This rotor lifts one corner of a 138 g toy quadcopter, turning counter-clockwise seen from above. Beginners will fly it into walls and furniture.

Datum: rotor axis, z 0 at the top of the arm.

- Lift 0.34 N in hover at about 4,100 rpm, and 0.54 N at 5,200 rpm, for no more than 7 N mm of torque.
- The steel shaft ends in a hexagon 3 mm across flats, from z 0.05 to 5.7 mm, with an M1.6 thread 3.6 mm deep in its end. An M1.6 x 4 screw with a 3.2 mm head is supplied.
- The motor's hood reaches z 0 and extends 17.7 mm from the axis. Blades must not touch it.
- The next rotor's axis is 150 mm away at the same height.
- A user changes it with a screwdriver.
- 400,000 a year, fitted without balancing.

Lift at low torque calls for the largest disc that fits. Two blades of 140 mm diameter leave almost 10 mm to an equal neighbour. Polypropylene suits the collisions: it bends and springs back where a stiffer plastic would chip. Injection moulding gives both blades the same shape each time.

The blades are about 9 mm wide where they leave the hub, 20 mm at 15 mm radius and 11 mm at the tip. Their angle falls from about 25 to 8 degrees, since the tip moves faster. They thin outward from 1.3 to 0.8 mm. They are most stressed at the hub: 0.27 N acting some 46 mm further out gives about 12 N mm, or 7 MPa in a section 9 mm wide and 1.1 mm thick. Common moulding grades of polypropylene yield at about 25 MPa or more.

The trailing edge hangs lowest and stays about 1.6 mm above the hood.

The hub takes the hexagon over 5.3 mm with 0.08 mm of play. The screw clamps a 1.2 mm floor on the shaft's end and reaches 2.8 mm into the thread; its head lies in an open recess.

The model, in CadQuery:

```python
"""Propeller A. Turns counter-clockwise, seen from above; pitch about 95 at three quarters of the radius.
The top of the arm, z 0 in the brief, lies at z 39.6 here."""

from math import cos, radians, tan
import cadquery as cq

SHAFT_AF = 3
SHAFT_TOP_Z = 45.3
HUB_SCREW_D = 1.6
PROP_R, HUB_D, HUB_FOOT_D, HUB_Z, HUB_WAIST_Z, HUB_TOP_Z, HUB_RECESS_D, HUB_SEAT_Z = 70, 8.2, 6, 40, 47.5, 52, 4.9, 46.5
LEADING_Y = 5.5
BLADE = [(0, 50.3, -13, 41.2, 1.3, 1.3), (15, 50.2, -12.6, 41.6, 1.3, 1.1), (30, 49.9, -10.6, 43.2, 1.05, 0.95), (50, 49.4, -7.9, 45.3, 0.75, 0.85), (PROP_R + 2, 48.8, -5, 47.4, 0.45, 0.8)]
BLADE_PLAN = [(2, -2.5, 0.2), (14.6, -12.6, 2.5), (PROP_R - 0.3, -5.2, 3.6), (PROP_R + 0.3, LEADING_Y, 3.6), (14, LEADING_Y, 30), (1, 3.7, 0.2)]
BLADE_EDGE = 0.8


def lean(height, draft):
    return abs(height) * tan(radians(draft))


def smooth(table, at):
    """The row of a table at a value of its first column, on curves that never overshoot."""
    k = max(0, min(sum(row[0] <= at for row in table) - 1, len(table) - 2))
    rate = lambda i, c: (table[i + 1][c] - table[i][c]) / (table[i + 1][0] - table[i][0])

    def slope(i, c):
        p, q = rate(max(i - 1, 0), c), rate(min(i, len(table) - 2), c)
        return 2 * p * q / (p + q) if p * q > 0 else 0

    h = table[k + 1][0] - table[k][0]
    t = (at - table[k][0]) / h
    return [(1 + 2 * t) * (1 - t) ** 2 * table[k][c] + t * (1 - t) ** 2 * h * slope(k, c) + t * t * (3 - 2 * t) * table[k + 1][c] + t * t * (t - 1) * h * slope(k + 1, c) for c in range(1, len(table[0]))]


def blade_curve(row, face):
    """The Bezier points (y, z) of a blade section's upper (1) or lower (-1) line, run on past both edges."""
    r, lead_z, trail_y, trail_z, camber, thickness = row
    at = lambda s: cq.Vector((LEADING_Y + trail_y) / 2 + s * (LEADING_Y - trail_y) / 2, (lead_z + trail_z) / 2 + s * (lead_z - trail_z) / 2 + camber * (1 - s * s) + face * (thickness - (thickness - BLADE_EDGE) * s * s) / 2)
    a, b = at(-1.15), at(1.15)
    return [(p.x, p.y) for p in (a, at(0) * 2 - (a + b) * 0.5, b)]


def blade_rows():
    return [(r, *smooth(BLADE, r)) for r in range(0, PROP_R + 3, 9)]


def blade():
    sections = []
    for row in blade_rows():
        upper, lower = blade_curve(row, 1), blade_curve(row, -1)
        section = cq.Workplane("YZ", origin=(row[0], 0, 0)).bezier(upper).lineTo(*lower[-1]).bezier(lower[::-1]).close()
        sections.append(section.val())

    plan = (
        cq.Workplane("XY", origin=(0, 0, HUB_Z - 2))
        .polyline([(x, y) for x, y, r in BLADE_PLAN])
        .close()
        .extrude(HUB_TOP_Z - HUB_Z + 4)
    )
    for x, y, r in BLADE_PLAN:
        corner = cq.selectors.NearestToPointSelector((x, y, (HUB_Z + HUB_TOP_Z) / 2))
        plan = plan.edges("|Z").edges(corner).fillet(r)
    return plan.intersect(cq.Solid.makeLoft(sections))


hub = (
    cq.Workplane("XZ")
    .polyline([(0, HUB_Z), (HUB_FOOT_D / 2, HUB_Z), (HUB_FOOT_D / 2 + 0.15, HUB_Z + 3.5), (HUB_D / 2, HUB_WAIST_Z), (HUB_D / 2 - 0.05, HUB_TOP_Z), (0, HUB_TOP_Z)])
    .close()
    .revolve(360, (0, 0), (0, 1))
    .faces(">Z")
    .edges()
    .fillet(0.4)
)

one_blade = blade()
propeller = hub.union(one_blade).union(one_blade.rotate((0, 0, 0), (0, 0, 1), 180))

recess = cq.Solid.makeCone(HUB_RECESS_D / 2 - lean(HUB_TOP_Z - HUB_SEAT_Z, 3), HUB_RECESS_D / 2, HUB_TOP_Z - HUB_SEAT_Z, cq.Vector(0, 0, HUB_SEAT_Z))
screw_hole = cq.Workplane("XY", origin=(0, 0, SHAFT_TOP_Z)).circle(HUB_SCREW_D / 2 + 0.1).extrude(HUB_SEAT_Z - SHAFT_TOP_Z)
# the shaft's hexagon
hexagon = cq.Workplane("XY", origin=(0, 0, HUB_Z)).polygon(6, (SHAFT_AF + 0.08) / cos(radians(30))).extrude(SHAFT_TOP_Z - HUB_Z)
lead_in = cq.Solid.makeCone((SHAFT_AF + 0.8) / 2, (SHAFT_AF + 0.8) / 2 - lean(0.5, 40), 0.5, cq.Vector(0, 0, HUB_Z))

result = propeller.cut(recess).cut(screw_hole).cut(hexagon).cut(lead_in)
```
